This is the first link of a level-swinging robot; it joins the shoulder reducer to the elbow reducer. x counts from the shoulder axis.

- Shoulder, from below at x = 0: centring disc 110 mm across, 14 M5 screws on a 94 mm circle. Elbow, from above at x = 375 mm: 85 mm across, 13 M5 on a 74 mm circle. Each circle has 16 even places, the shoulder's from 11.25° and the elbow's from 0°; the screws in the bosses' gates hold only the centring discs and don't enter the arm. The two discs' faces lie 57 mm apart in height.
- The screws enter from the far side, where covers pass 3 to 4 mm away.
- Loose bosses, 39.6 mm high and up to 108 mm wide, slide in to prop the walls at both joints. Each has a gate for the cables, 42 mm wide, toward the other joint.
- Cables enter from above at x = 0 through a 56 mm hole, run inside, and leave below at x = 375 mm through another. They are tied at x = 150 mm, reached from below. The lid there has M3 screws at x = 109.5 and 190.5 mm, y = ±28 mm.
- Stop block below at x = 86 mm: M6 at y = ±9, 8 mm dowels at y = ±22.
- Earth lug inside, under the top wall at x = 167 mm, y = 8 mm: M4, on bare metal.
- Room: 60.5 mm to each side of the centre line.
- Load: 650 N at x = 825 mm, plus up to 140 N m of arm weight. With the elbow bent square, the 650 N acts at x = 375 mm, 450 mm to one side.
- 500 a year.

A link with one constant hollow section suits an extrusion, which needs no core and only a cheap die. I use 6063-T6, sawn to 508 mm.

The box is 120 x 60 mm, the full width that the room allows. Top and bottom are 10 mm thick, because they carry the bending and hold the threads; the sides are 5 mm. The cavity of 110 x 40 mm lets the bosses in from the open ends.

The weakest free section is at the hatch, 70 x 58 mm, which gives access to the cable tie. At its near edge, 650 N x 0.71 m + 140 N m = 602 N m. Over a section modulus of 30,400 mm³ that is about 20 MPa.

With the elbow bent square the load also twists the arm, by at most 650 N x 0.45 m + 140 N m = 433 N m. The bottom wall's share is 433 N m / (2 x 0.05 m) = 4330 N, which bends the two strips beside the hatch, each 31 x 10 mm, over its 70 mm: 2165 N x 35 mm / 1600 mm³ = 47 MPa. With 10 MPa from the bending that is left, this makes 57 MPa, a third of the 170 MPa at which 6063-T6 yields, so stiffness matters more than strength.

Recesses 1.5 mm deep centre the arm on both reducers. The screws pass through both walls, and their heads sink 5.5 mm, clear of the passing covers. Four M3 threads in each end hold the closing plates.

The part in build123d (millimetres):

```python
"""Inner arm. x counts from the shoulder axis and z from the floor; the arm's underside lies at 225.

Each reducer's screws pass through both walls and the boss between them, but for those in the boss's gate, which don't enter the arm.
Harness and earth screw are reached by the hatch.
"""

import math
from collections import namedtuple
from build123d import *

L1 = 375
LEAD_IN = 0.5
DOWEL_FIT = 0.02  # a dowel is so tight in the piece that keeps it, and so free in its mate
PITCH = {3: 0.5, 4: 0.7, 5: 0.8, 6: 1, 8: 1.25}
CLEAR = {3: 3.4, 4: 4.5, 5: 5.5, 6: 6.6, 8: 9}
SINK = {4: 8, 5: 9.5, 6: 11, 8: 14}  # counterbores for cap screws
UP = (Align.CENTER, Align.CENTER, Align.MIN)
Holes = namedtuple("Holes", "points z d depth way", defaults=[-1])


def polar(radius, angle, x=0, y=0):
    return x + radius * math.cos(math.radians(angle)), y + radius * math.sin(math.radians(angle))


def ring(circle, count, start=0, x=0):
    return [polar(circle / 2, start + 360 * k / count, x) for k in range(count)]


def pairs(*points):
    return [(x, side * y) for x, y in points for side in (-1, 1)]


def gated(points, way):
    """An output's screws in two sets: those that pass through a boss, and those that lie in its gate, which opens along x."""
    inside = [(x, y) for x, y in points if x * way > 0 and abs(y) < GATE / 2]
    return [point for point in points if point not in inside], inside


Reducer = namedtuple("Reducer", "od body hub behind ring length pilot case_screw outer screw thread inner ratio")
J1_REDUCER = Reducer(142, 120, 110, 21, 42, 65, 70, 5, ring(132, 16), 5, 12, ring(94, 16, 11.25), 81)
J2_REDUCER = Reducer(110, 110, 85, 0, 40, 54, 50, 4, ring(102, 12), 5, 16, ring(74, 16), 33)
GATE = 42
(J1_THROUGH, J1_GATE), (J2_THROUGH, J2_GATE), HEAD_SINK = gated(J1_REDUCER.inner, 1), gated(J2_REDUCER.inner, -1), 5.5
ARM_W = 120
CABLE_HOLE = 56
ARM_UNDER, ARM_TOP, ARM_REAR, ARM_FRONT = 225, 285, -63, 445
ARM_FLANGE, ARM_WEB, ARM_SEAT = 10, 5, 1.5  # walls of the extrusion and depth of the reducers' seats
END_SCREWS = pairs((-25, 54), (25, 54))  # as (height from the middle, y)
BLOCK_X = 86
BLOCK_SCREWS = Holes(pairs((BLOCK_X, 9)), ARM_UNDER, 6, ARM_FLANGE, 1)
BLOCK_DOWELS = Holes(pairs((BLOCK_X, 22)), ARM_UNDER, 8, ARM_FLANGE, 1)
ARM_HATCH_X = 150
ARM_HATCH = (70, 58)
ARM_LID_SCREWS = Holes(pairs((ARM_HATCH_X - 40.5, 28), (ARM_HATCH_X + 40.5, 28)), ARM_UNDER, 3, 7, 1)
ARM_EARTH, ARM_EARTH_FACE = Holes([(ARM_HATCH_X + 17, 8)], ARM_TOP - ARM_FLANGE + 0.3, 4, 5.8, 1), 32  # over the hatch


def place(x=0, y=0, z=0, flip=False, turn=0):
    """Where a piece stands: upright or upside down, and turned about the vertical."""
    return Pos(x, y, z) * Rot(0, 0, turn) * Rot(180 * flip, 0, 0)


def drill(holes, d=None, depth=None):
    """Plain holes in the part that is being built."""
    with Locations([place(x, y, holes.z, holes.way < 0) for x, y in holes.points]):
        Cylinder((d or holes.d) / 2, depth or holes.depth, align=UP, mode=Mode.SUBTRACT)


def tap(holes):
    """Blind threads, with the tap drill three pitches deeper."""
    drill(holes)
    drill(holes, holes.d - PITCH[holes.d], holes.depth + 3 * PITCH[holes.d])


def lead_in(d, z, way=-1, x=0):
    """The chamfer at the mouth of a bore."""
    with Locations(place(x, 0, z, way < 0)):
        Cone(d / 2 + LEAD_IN, d / 2 - LEAD_IN, 2 * LEAD_IN, align=UP, mode=Mode.SUBTRACT)


def at_height(sketch, z):
    return Pos(0, 0, z) * sketch


def prism(sketch, low, high, mode=Mode.ADD):
    extrude(at_height(sketch, low), high - low, (0, 0, 1), mode=mode)


def oblong(length, width, corner, x=0, y=0, turn=0):
    with BuildSketch() as sketch:
        with Locations((x, y)):
            RectangleRounded(length, width, corner, rotation=turn)
    return sketch.sketch


ARM_MIDDLE, END_THREAD = (ARM_UNDER + ARM_TOP) / 2, 8


def arm_section():
    with BuildSketch() as section:
        RectangleRounded(ARM_W, ARM_TOP - ARM_UNDER, 2)
        RectangleRounded(ARM_W - 2 * ARM_WEB, ARM_TOP - ARM_UNDER - 2 * ARM_FLANGE, 1.5, mode=Mode.SUBTRACT)
    return section.sketch


def arm_hatch():
    return oblong(*ARM_HATCH, 10, ARM_HATCH_X)


with BuildPart() as arm:
    extrude(Plane.YZ.offset(ARM_REAR) * Pos(0, ARM_MIDDLE) * arm_section(), ARM_FRONT - ARM_REAR)
    for x, size, points, seat, opposite, way in (
        (0, J1_REDUCER, J1_THROUGH, ARM_UNDER, ARM_TOP, 1), (L1, J2_REDUCER, J2_THROUGH, ARM_TOP, ARM_UNDER, -1),
    ):
        circle = [(x + u, v) for u, v in points]
        drill(Holes([(x, 0)], seat, size.hub, ARM_SEAT, way))
        lead_in(size.hub, seat, way, x)
        drill(Holes(circle, seat, CLEAR[size.screw], ARM_TOP - ARM_UNDER, way))
        drill(Holes(circle, opposite, SINK[size.screw], HEAD_SINK, -way))
        drill(Holes([(x, 0)], opposite, CABLE_HOLE, ARM_FLANGE, -way))
        lead_in(CABLE_HOLE, opposite, -way, x)
    prism(arm_hatch(), ARM_UNDER, ARM_UNDER + ARM_FLANGE, Mode.SUBTRACT)
    drill(BLOCK_SCREWS)
    drill(BLOCK_DOWELS, BLOCK_DOWELS.d - DOWEL_FIT)
    drill(ARM_EARTH._replace(way=-1), ARM_EARTH_FACE, 1)
    tap(ARM_EARTH)
    tap(ARM_LID_SCREWS)
    with Locations([Location((x, y, ARM_MIDDLE + z), (0, turn, 0)) for x, turn in ((ARM_REAR, 90), (ARM_FRONT, -90)) for z, y in END_SCREWS]):
        Cylinder(1.5, END_THREAD, align=UP, mode=Mode.SUBTRACT)
        Cylinder(1.25, END_THREAD + 1.5, align=UP, mode=Mode.SUBTRACT)

result = arm.part
```
